Twelve coils are wound by needle round the teeth of a motor's steel stator. At the front end, something must keep the wire off the steel and hold the coil heads in shape. Datum: the stack's front face, on the axis.

- Steel: teeth 3.6 wide every 30°; bore 28.2; slots from radius 15.3 to a flat at 22.6, mouths 2.2 wide.
- Three holes of 1.6 on a 47.8 circle, at 90, 210 and 330°, for location.
- Coils lie between radii 17.3 and 22.3; their heads build up 2.6 high.
- Slot liners, 0.2 thick, stand 3 out of the steel.
- Wire to steel: 3 along any surface, for a 560 V bus.
- A 28 mm bearing passes through the bore at assembly; the housing round it is 50.2; the flange begins 7 away.
- Winding tension, then epoxy casting; class F winding.
- 6,000 a year.

The 3 mm surface distance sets the base: a toothed ring 3 mm thick, with the steel's own slot outline, so the liners run straight through it and end flush with its top. I mould it in flame-retardant PA6-GF30, because the glass fibre helps the narrow teeth resist winding tension.

Two walls hold each coil head. The outer one is 5 mm high and flat behind every tooth, like the slot's back. On each shoe a fence reaches inwards from radius 17.3 mm. It rises 5.6 mm, the base plus the 2.6 mm head, so the top layer cannot slip towards the slot's mouth. Walls and fences have 1° of draft.

Three tapered pegs, 1.5 mm at the root, enter the 1.6 mm holes and line the teeth up before winding. The 28.5 mm bore lets the bearing through, and the 49.8 mm rim clears the housing.

The model, in build123d:

```python
"""End insulator. A wall round the coil heads, and on each shoe a fence that keeps the coil back from the slot's mouth."""

import math
from build123d import *

TEETH = 12
STATOR_BORE = 28.2
TOOTH_WIDE, SHOE_BACK, YOKE_FRONT, SLOT_MOUTH, SLOT_R = 3.6, 15.3, 22.6, 2.2, 0.3
PEG_CIRCLE = 47.8
PEG_D = 1.5
PEG_LONG = 1.5
PEG_ANGLES = (90, 210, 330)
INSULATOR_OD, INSULATOR_ID, INSULATOR_T, WALL_HIGH, INSULATOR_DRAFT = 49.8, 28.5, 3, 5, 1
COIL_FROM = 17.3
COIL_HEAD = 2.6


def polar(radius, angle):
    return radius * math.cos(math.radians(angle)), radius * math.sin(math.radians(angle))


def outline(corners, plane=Plane.XY):
    """A face through corners (x, y) or (x, y, radius)."""
    with BuildSketch(plane) as face:
        with BuildLine():
            Polyline([c[:2] for c in corners], close=True)
        make_face()
        for radius in sorted({c[2] for c in corners if len(c) > 2}):
            spots = [c[:2] for c in corners if c[2:] == (radius,)]
            fillet([v for v in face.vertices() if any(math.dist((v.X, v.Y), s) < 1e-4 for s in spots)], radius)
    return face.sketch


def beside(out, gap):
    """Across the tooth on +x, `out` along it: the edge of a gap in the middle of the slot."""
    half = math.pi / TEETH
    return out * math.tan(half) - gap / 2 / math.cos(half)


def other_side(side):
    """Corners mirrored about the middle of the slot between the teeth at 0 and 30 degrees."""
    c, s = polar(1, 360 / TEETH)
    return [(u * c + v * s, u * s - v * c, *r) for u, v, *r in side[::-1]]


def slot_corners(back=0):
    """One slot; its mouth ends `back` inside the bore."""
    mouth = STATOR_BORE / 2 - back
    side = [(mouth, beside(mouth, SLOT_MOUTH)), (SHOE_BACK, beside(SHOE_BACK, SLOT_MOUTH)), (SHOE_BACK, TOOTH_WIDE / 2, SLOT_R), (YOKE_FRONT, TOOTH_WIDE / 2, SLOT_R)]
    return side + [(YOKE_FRONT, beside(YOKE_FRONT, 0), SLOT_R)] + other_side(side)


def toothed_ring(outside, bore):
    slot = outline(slot_corners(back=1))
    with BuildSketch() as ring:
        Circle(outside / 2)
        Circle(bore / 2, mode=Mode.SUBTRACT)
        with PolarLocations(0, TEETH):
            add(slot, mode=Mode.SUBTRACT)
    return ring.sketch


fence = INSULATOR_T + COIL_HEAD

with BuildPart() as insulator:
    with BuildSketch(Plane.XY.offset(INSULATOR_T)):
        Circle(INSULATOR_OD / 2)
    extrude(amount=WALL_HIGH - INSULATOR_T, taper=INSULATOR_DRAFT)
    with BuildSketch(Plane.XY.offset(WALL_HIGH)):
        RegularPolygon(YOKE_FRONT + 0.1, TEETH, major_radius=False, rotation=180 / TEETH)
    extrude(amount=INSULATOR_T - WALL_HIGH, taper=INSULATOR_DRAFT, mode=Mode.SUBTRACT)
    extrude(toothed_ring(INSULATOR_OD, INSULATOR_ID), INSULATOR_T)
    with BuildSketch(Plane.XY.offset(INSULATOR_T)):
        with PolarLocations(COIL_FROM, TEETH):
            RectangleRounded(COIL_FROM - INSULATOR_ID / 2, TOOTH_WIDE - 0.1, SLOT_R, align=(Align.MAX, Align.CENTER))
    extrude(amount=fence - INSULATOR_T, taper=INSULATOR_DRAFT)
    with Locations(*[polar(PEG_CIRCLE / 2, a) for a in PEG_ANGLES]):
        Cone(PEG_D / 2 - 0.1, PEG_D / 2, PEG_LONG, align=(Align.CENTER, Align.CENTER, Align.MAX))

result = insulator.part
```
